In a drone's camera gimbal, this arm joins the roll motor to the tilt motor.

Datum: crossing of the roll and tilt axes; x to port, y aft, z up; mm.
- Motors: 35 across, 15 long, pilot 10, three M2 threads on a 19 circle. Their shafts are hollow: the tilt motor's lead comes through the roll motor, and the camera's lead through the tilt motor. The roll motor's turning face is at y 44, facing forward. The tilt motor's fixed face is at x 41, facing outward, with the motor between it and the camera.
- The camera's sides are at x ±26. As it tilts, it sweeps a radius of 34 about the tilt axis between them; only its stop posts reach further out.
- Roll stop on the bracket above: corners at x ±9, z 19.75, from y 40 to 44. It must be met at 41° either way.
- Tilt stops: 5 mm posts on the camera, on a radius of 21, reaching x 30. They must meet faces 4 above and below the tilt axis, aft of it.
- Motor torque 0.08 N m at most.
- Outdoors, vibration. 20 a year.

Two motor faces at right angles call for an L-shaped arm, and the two end stops can be printed with it in PA12.

The arm is 4 thick and 18 wide, with a 35 mm disc behind each motor face. Its aft leg fills y 40 to 44, so the camera's 34 mm sweep clears it by 6. The corner, radius 10 inside and 12 outside, is 4.8 thick at its middle. The arm flexes most in the 4 mm legs beside it, which the camera's weight twists.

The aft leg runs past the roll motor to x −26. At 41° of roll its edge meets the bracket's corner 20 along the leg from the axis, beyond the disc's 17.5, so it needs that length. The force there is 0.08/0.02 = 4 N.

For tilt, a rib 5 × 8 stands on the side leg and reaches to x 27. It overlaps the posts by 3, and clears the motor and the camera's side by 1 each.

Each screw hole is sunk to a 2 mm seat, which hides the head. A 10.3 bore centres each motor and passes the lead.

The part in build123d (millimetres):

```python
"""Roll arm."""

import math
from functools import cache
from build123d import *

TILT_STOP_R = 21
TILT_RIB = 8
GIMBAL_MOTOR_D = 35
GIMBAL_MOTOR_H = 15
GIMBAL_CIRCLE = 19
GIMBAL_PILOT = 10
ARM_T, ARM_W, ARM_SEAT = 4, 18, 2
ROLL_SEAT = 44
CAMERA_D = 52
M2_HOLE = 2.4
CUT = Mode.SUBTRACT
ON_BASE = (Align.CENTER, Align.CENTER, Align.MIN)
PORT, AFT, UP = Vector(1, 0, 0), Vector(0, 1, 0), Vector(0, 0, 1)


def about(middle, size):
    return middle - size / 2, middle + size / 2


def circle_of(diameter, count, start=0):
    turns = [math.radians(start + 360 * k / count) for k in range(count)]
    return [(diameter / 2 * math.cos(t), diameter / 2 * math.sin(t)) for t in turns]


def facing(point, way):
    """A place at the point, with its z along the way."""
    return Plane(point, z_dir=way).location


def block(xs, ys, zs, mode=Mode.ADD):
    """A box between limits."""
    with Locations(tuple(sum(pair) / 2 for pair in (xs, ys, zs))):
        Box(*(abs(b - a) for a, b in (xs, ys, zs)), mode=mode)


def rounds(points, way, diameter, length, mode=Mode.ADD):
    """Bosses or holes that start at the points and run along the way."""
    with Locations(*[facing(point, way) for point in points]):
        Cylinder(diameter / 2, length, align=ON_BASE, mode=mode)


GIMBAL_SCREWS = circle_of(GIMBAL_CIRCLE, 3, 30)
ROLL_FACE = Plane((0, ROLL_SEAT + GIMBAL_MOTOR_H, 0), PORT, -AFT)
TILT_FACE = Plane((CAMERA_D / 2 + GIMBAL_MOTOR_H, 0, 0), -AFT, -PORT)


def motor_flange(face, on_rotor, depth=ARM_T):
    """Pilot bore and three counterbored holes in what is screwed to a gimbal motor."""
    z, way = (GIMBAL_MOTOR_H, UP) if on_rotor else (0, -UP)
    with Locations(face.location):
        rounds([(0, 0, z)], way, GIMBAL_PILOT + 0.3, depth, CUT)
        rounds([(x, y, z) for x, y in GIMBAL_SCREWS], way, M2_HOLE, depth, CUT)
        rounds([(x, y, z + way.Z * ARM_SEAT) for x, y in GIMBAL_SCREWS], way, 4.4, depth, CUT)


@cache
def make_roll_arm():
    leg, inner = CAMERA_D / 2 + GIMBAL_MOTOR_H, ROLL_SEAT - ARM_T
    with BuildPart() as arm:
        with BuildSketch() as plan:
            Polygon((-CAMERA_D / 2, ROLL_SEAT), (-CAMERA_D / 2, inner), (leg, inner), (leg, 0), (leg + ARM_T, 0), (leg + ARM_T, ROLL_SEAT), align=None)
            fillet(plan.vertices().sort_by_distance((leg, inner, 0))[0], 10)
            fillet(plan.vertices().sort_by_distance((leg + ARM_T, ROLL_SEAT, 0))[0], 12)
        extrude(amount=ARM_W / 2, both=True)
        rounds([(0, ROLL_SEAT, 0)], -AFT, GIMBAL_MOTOR_D, ARM_T)
        rounds([(leg, 0, 0)], PORT, GIMBAL_MOTOR_D, ARM_T)
        block((CAMERA_D / 2 + 1, leg), (TILT_STOP_R - 2.5, TILT_STOP_R + 2.5), about(0, TILT_RIB))  # the camera's posts meet it
        motor_flange(ROLL_FACE, True)
        motor_flange(TILT_FACE, False)
    return arm.part


result = make_roll_arm()
```
